A rover's driven wheel has a 17 mm hexagon socket, 6.5 mm deep, and this part passes the axle's torque into it: 1 N m in steady driving, 3 N m at peak. The axle is 12 mm across. Measured outward from the outer face of the wheel bearing, against whose inner ring the part is clamped, a shaft seal for 15 mm runs from 0.5 to 3.5 mm, the fixed housing ends at 3.5 mm, and the socket's floor lies at 11 mm. A cap on the axle's end presses the wheel inward onto the part. A coiled spring pin, 4 mm across and 16 mm long, crosses the axle 7 mm out and grips there. The wheel is taken off often, in abrasive dust. Twelve are needed a year.

One piece does three jobs: it spaces the wheel from the bearing, gives the seal a running surface and drives the hexagon. I turn it from 6061-T6 bar and mill the flats. It is anodised dark grey, since the seal's lip and the dust would soon wear bare aluminium.

The first 4 mm are a round sleeve of 15 mm for the seal, with a chamfered edge that lets the lip slide on. The next 7 mm are the 17 mm hexagon. Both end faces are flat, because the cap's clamping force passes through them to the bearing.

The 12.05 mm bore slides onto the axle by hand. The cross slot runs through two opposite flats, 4.1 mm wide and 4.9 mm long along the axle. A free coiled pin of this size measures 4.2 to 4.4 mm, so it grips firmly in the axle and lightly in the hub, without play. The slot is there because the axle's two bearings may each be 0.12 mm narrower than their nominal 6 mm. In a round hole, 7 mm from the sleeve's end, the pin would then hold the hub up to 0.24 mm off the bearing. The slot's middle lies at 7.12 mm, halfway along the pin's possible places, and even a 4.4 mm pin has 0.13 mm to spare at either end. So the cap clamps any hub home on any pair of bearings. The pin's ends stay 0.5 mm below the flats, where the wheel shuts them in. At 3 N m each end presses with about 215 N on the slot's straight side, along 2 mm. The aluminium beds in there, at most until the strip is 0.4 mm wide and the pressure has fallen to its yield strength, about 275 MPa. That is 0.01 mm deep, far less than the 0.1 mm or more by which the slot squeezes the pin.

The model, in build123d:

```python
"""Hex hub. Z runs outward along the axle, and the outer face of the wheel bearing lies at z = 13."""

import math
from build123d import *

WHEEL_BEARING = (12, 24, 6, 15.8)  # 6901
BEARING_S = 1
SEAL = (15, 21, 3)
SLEEVE_S = BEARING_S + 2 * WHEEL_BEARING[2]
HEX_AF, HEX_S, HEX_END = 17, 17, 24  # the 17 mm hex of large hobby rims
DRIVE_PIN, DRIVE_PIN_S = (4, 16), 20  # shut in by the rim


def outline(points, radius=0, inset=0):
    """A polygon drawn in by inset, with its outer corners rounded."""
    area = sum(a[0] * b[1] - a[1] * b[0] for a, b in zip(points, [*points[1:], points[0]]))
    with BuildSketch(mode=Mode.PRIVATE) as sketch:
        Polygon(*(points if area > 0 else points[::-1]), align=None)
        if radius + inset:
            offset(amount=-radius - inset, kind=Kind.INTERSECTION)
        if radius:
            offset(amount=radius)
    return sketch.sketch


def chamfered(profile):
    """The corners of a turned profile (r, z), with a chamfer where a third size is given."""
    points = []
    for before, here, after in zip([profile[-1], *profile], profile, [*profile[1:], profile[0]]):
        if len(here) == 2:
            points.append(here)
            continue
        for other in (before, after):
            k = here[2] / math.dist(here[:2], other[:2])
            points.append((here[0] + (other[0] - here[0]) * k, here[1] + (other[1] - here[1]) * k))
    return points


def turned(profile):
    revolve(Plane.XZ * outline(chamfered(profile)).face(), Axis.Z)


AXLE_R = WHEEL_BEARING[0] / 2
HEX_CORNER = HEX_AF / math.sqrt(3)
HEX_HUB = [(AXLE_R + 0.025, SLEEVE_S, 0.3), (SEAL[0] / 2, SLEEVE_S, 0.3), (SEAL[0] / 2, HEX_S), (HEX_CORNER, HEX_S), (HEX_CORNER, HEX_END), (AXLE_R + 0.025, HEX_END)]
HEX_PIN_SLOT = DRIVE_PIN[0] + 0.1  # its width; milled, and plugged for the anodising; the coiled pin grips mainly in the axle
BEARING_SHORT, PIN_TRAVEL = 0.12, 0.8  # each of the two bearings may be this much narrower, so the pin sits up to twice as far out in the hub

with BuildPart() as hub:
    turned(HEX_HUB)
    with BuildSketch(Plane.XY.offset(SLEEVE_S)):
        RegularPolygon(HEX_CORNER - 0.01, 6)
    extrude(amount=HEX_END - SLEEVE_S, mode=Mode.INTERSECT)
    with BuildSketch(Plane.XZ), Locations((0, DRIVE_PIN_S + BEARING_SHORT)):
        SlotCenterToCenter(PIN_TRAVEL, HEX_PIN_SLOT, rotation=90)
    extrude(amount=HEX_AF, both=True, mode=Mode.SUBTRACT)

result = hub.part
```
